Lower half of a robot's hollow head, which nods 15 degrees each way. Datum: middle of the tilt axis; x sideways, y back, z up.

- Upper half: meets at z 29.5, 226 mm wide, y −163 to 191. Its two hooks, 7 mm wide at x ±82, slide forward 5 mm from y −100, with their toes 3.1 mm below the seam. M3 screws enter from below at x ±40, y 160.
- Tilt drive: a plate at y −59, tapping screws 2.9 × 9.5 at x and z ±10.5 through 3 mm; 6 Nm peak. A driver must reach its 28 mm horns along the axis from both sides.
- Eye lights at x ±47, y −158, z −6, turned out 6 degrees: 44 mm lenses, 70 mm boards with screws 31 mm above and below.
- Ear lights at x ±113, y 100, z 34: 54 mm lenses; their 70 mm boards hang from the upper half and reach down to z −1.
- Visor: 2 mm acrylic round the face and sides, glued to this half over the driver's holes once the horns are screwed on.
- Neck guard: 150 mm round, trimmed to 116 mm wide, glued in up to z −40.
- Head and neck 1.2 kg; indoors, in plain view; 100 a year.

What matters here is the path from the thin skin to the tilt drive. Blocked by a hand at the nose, 6 Nm means 37 N at 163 mm. At the drive's plate that is 37 × 104 = 3.8 Nm. A hand at the back of the head is worse, as the plate lies in front of the axis: 31.4 N at 191 mm, and 31.4 × 250 = 7.9 Nm at the plate, or about 187 N on each of the two screws that it pulls, 21 mm from the other two. With 4 mm of full thread in PA12, at 20 MPa in shear, each holds some 700 N.

So the screws go into a wall 9 mm thick and 32 mm square. A 2 mm cross web ties it to both sides of the head, and two 4 mm ribs run down to the floor and on to the face. The skin itself is 2 mm.

Ribs, web and bosses inside a closed curve would be hard to clear of supports, so I sinter the part in PA12, standing on end, then fill and paint it. Two keepers, 3 mm thick, catch the upper half's hooks, so only two screws are needed, in posts at the back. Holes of 30 mm in the sides let a driver reach the horns. Lugs beside the neck opening stop the guard at its height while the glue sets.

CAD program (CadQuery, mm):

```python
"""Head lower."""

import math
import cadquery as cq

BOND = 0.18
NECK_D = 116
GUARD_R = 91
GUARD_D = 150
GUARD_TOP = -40
HEAD_WALL, HEAD_SEAM = 2, 29.5
HEAD_WEB, RIB_TOE_Y, RIB_TOE_Z = (-28, 16), -100, -36  # foot and top of the cross web; back and top of the ribs' toes
FACE_Y, HEAD_HALF, FACE_CROWN, FACE_CORNER = -163, 113, 6, 36
HEAD_ROWS = [
    (-172, 104, -44, 30, 6),
    (-150, 114, -49, 42, 5),
    (-113, 121, -52, 60, 4.2),
    (-50, 123, -52, 82, 3.6),
    (20, 124, -48, 102, 3.4),
    (70, 124, -44, 113, 3.4),
    (115, 123, -40, 116, 3.4),
]
HEAD_BACK = 192
EYE_X = 47
EYE_Z = -6
EYE_D = 44
EAR_Y = 100
EAR_Z = 34
EAR_D = 54
CLEAR = {2: 2.4, 2.5: 2.9, 3: 3.4, 4: 4.5, 5: 5.5, 6: 6.6, 8: 9, 10: 11}
PILOT = 2.3
OUTPUT_HOLES = [(x, y) for x in (-10.5, 10.5) for y in (-10.5, 10.5)]
HORN_D = 28
CRADLE_BASE = 59
LIGHT_BOARD_HOLE = 31
LIGHT_BOSS = 5
HEAD_SCREWS, HEAD_HOOKS, HOOK_TOE = [(-40, 160), (40, 160)], [(-82, -100), (82, -100)], 5  # the screws are driven from below, behind the robot's chest


def sin(degrees):
    return math.sin(math.radians(degrees))


def cos(degrees):
    return math.cos(math.radians(degrees))


def tan(degrees):
    return math.tan(math.radians(degrees))


def block(x0, x1, y0, y1, z0, z1):
    corner = (min(x0, x1), min(y0, y1), min(z0, z1))
    return cq.Workplane("XY").box(abs(x1 - x0), abs(y1 - y0), abs(z1 - z0), centered=False).translate(corner)


def bores(d, spots, z0, z1, plane="XY"):
    """Round tools along the normal of plane, one at each spot."""
    return cq.Workplane(plane).workplane(offset=z0).pushPoints(spots).circle(d / 2).extrude(z1 - z0)


def through(rows, at):
    """The row at a given first value, on smooth curves through all rows."""
    k = min(max(sum(r[0] <= at for r in rows) - 1, 0), len(rows) - 2)
    before, a, b, after = rows[max(k - 1, 0)], rows[k], rows[k + 1], rows[min(k + 2, len(rows) - 1)]
    h = b[0] - a[0]
    t = (at - a[0]) / h
    slope = lambda p, q, i: (q[i] - p[i]) / (q[0] - p[0]) * h
    return [(1 + 2 * t) * (1 - t) ** 2 * a[i] + t * (1 - t) ** 2 * slope(before, b, i) + t * t * (3 - 2 * t) * b[i] + t * t * (t - 1) * slope(a, after, i) for i in range(1, len(a))]


def reach(a, b, n, angle):
    """Radius of a superellipse with half axes a and b, at an angle from a."""
    return (abs(cos(angle) / a) ** n + abs(sin(angle) / b) ** n) ** (-1 / n)


def ring(y, half, z0, z1, n, count=24):
    """A closed section across y; n is 2 for an ellipse, and more for a fuller shape."""
    spots = [(reach(1, 1, n, t), t) for t in (k * 360 / count - 90 for k in range(count))]
    points = [cq.Vector(half * r * cos(t), y, (z0 + z1 + (z1 - z0) * r * sin(t)) / 2) for r, t in spots]
    return cq.Wire.assembleEdges([cq.Edge.makeSpline(points, periodic=True, parameters=list(range(count + 1)))])


def steps(start, end, count):
    return [start + (end - start) * k / count for k in range(count + 1)]


def face_plan(out=0, back=HEAD_BACK + 20):
    """The band that the visor lies on: two flats for the eyes, round corners and straight sides."""
    nose, half = FACE_Y - out / cos(FACE_CROWN), HEAD_HALF + out
    corner = nose + half * tan(FACE_CROWN)
    return (
        cq.Workplane("XY", origin=(0, 0, -80))
        .polyline([(0, nose), (half, corner), (half, back), (-half, back), (-half, corner)])
        .close()
        .extrude(220)
        .edges("|Z and (not <Y) and (not >Y)")
        .fillet(FACE_CORNER + out)
        .edges("<Y")
        .fillet(150 + out)
    )


def eye_spot(s):
    return cq.Plane(
        origin=(s * EYE_X, FACE_Y + EYE_X * tan(FACE_CROWN), EYE_Z),
        xDir=(0, 0, 1),
        normal=(s * sin(FACE_CROWN), -cos(FACE_CROWN), 0),
    )


def lengthwise(rows):
    """A solid along y through rows (y, half width, bottom, top, fullness)."""
    return cq.Workplane(obj=cq.Solid.makeLoft([ring(*row) for row in rows]))


def head_body(inset=0):
    barrel, half, z0, z1, n = HEAD_ROWS[-1]
    rows = [(y, *through(HEAD_ROWS, y)) for y in steps(HEAD_ROWS[0][0], barrel, 12)]
    rows = [(y, a - inset, low + inset, high - inset * 1.1, m) for y, a, low, high, m in rows]
    mid, depth, high = (z0 + z1) / 2, HEAD_BACK - barrel - inset, (z1 - z0) / 2 - inset
    rows += [(barrel + depth * sin(t), half - inset - 42 * (1 - cos(t)) ** 1.5, mid - high * cos(t), mid + high * cos(t), n) for t in (16, 32, 47, 61, 73, 82)]
    return lengthwise(rows).intersect(face_plan(-inset))


LIGHT_HOLES = [(-LIGHT_BOARD_HOLE, 0), (LIGHT_BOARD_HOLE, 0)]

# The hollow shell below the seam, with its openings for lights, neck and driver
lower = head_body().cut(head_body(HEAD_WALL)).intersect(block(-150, 150, -200, 220, -80, HEAD_SEAM))
for s in (-1, 1):
    eye = eye_spot(s)
    lower = (
        lower.union(bores(7, LIGHT_HOLES, -HEAD_WALL - LIGHT_BOSS, -1, eye))
        .cut(bores(EYE_D - 3, [(0, 0)], -HEAD_WALL - 1, 1, eye))
        .cut(bores(1.7, LIGHT_HOLES, -HEAD_WALL - LIGHT_BOSS, -1.2, eye))
    )
    ear = cq.Workplane("YZ", origin=(s * (HEAD_HALF - HEAD_WALL - 1), EAR_Y, EAR_Z))
    lower = lower.cut(ear.circle((EAR_D - 3) / 2).extrude(s * (HEAD_WALL + 2)))
    # driver's way to the tilt horn
    lower = lower.cut(cq.Workplane("YZ", origin=(s * 100, 0, 0)).circle((HORN_D + 2) / 2).extrude(s * 20))

# stops for the neck guard
for s in (-1, 1):
    lower = lower.union(block(s * (NECK_D / 2 - 4), s * (NECK_D / 2 + 5), -6, 6, GUARD_TOP - 6.8, GUARD_TOP + 3))
guard = bores(GUARD_D + 2 * BOND, [(0, 0)], GUARD_TOP, GUARD_TOP - GUARD_R).intersect(
    block(-BOND - NECK_D / 2, NECK_D / 2 + BOND, -GUARD_R, GUARD_R, -2 * GUARD_R, 0)
)
lower = lower.cut(guard)

within = head_body(1.2)
for x, y in HEAD_SCREWS:
    lower = lower.union(bores(11, [(x, y)], -70, HEAD_SEAM).intersect(within))

# Two keepers on posts take the hooks of the upper half
for x, y in HEAD_HOOKS:
    lower = lower.union(bores(7, [(x, y - HOOK_TOE - 4)], -70, HEAD_SEAM).intersect(within))
    lower = lower.union(block(x - 5, x + 5, y - HOOK_TOE - 8, y - 0.2, HEAD_SEAM - 3, HEAD_SEAM))

# The tilt cradle is screwed to a wall, which a cross web ties to the head's sides and two ribs to its floor and face
face = -CRADLE_BASE
lower = lower.union(block(-16, 16, face - 9, face, -16, 16))
lower = lower.union(block(-HEAD_HALF, HEAD_HALF, face - HEAD_WALL, face, *HEAD_WEB).intersect(within))
for x in (-19, 15):
    rib = (
        cq.Workplane("YZ", origin=(x, 0, 0))
        .polyline([(face, 16), (face, -16), (face - 4, -16), (-84, -51.2), (-125, -50.3), (face - 9, 16)])
        .close()
        .extrude(4)
    )
    lower = lower.union(rib)
    lower = lower.union(block(x, x + 4, FACE_Y, RIB_TOE_Y, -60, RIB_TOE_Z).intersect(within))
lower = lower.cut(cq.Workplane("XZ", origin=(0, face, 0)).pushPoints(OUTPUT_HOLES).circle(PILOT / 2).extrude(10))
lower = lower.cut(bores(7, HEAD_SCREWS, -70, HEAD_SEAM - 4)).cut(bores(CLEAR[3], HEAD_SCREWS, 0, HEAD_SEAM))

result = lower
```
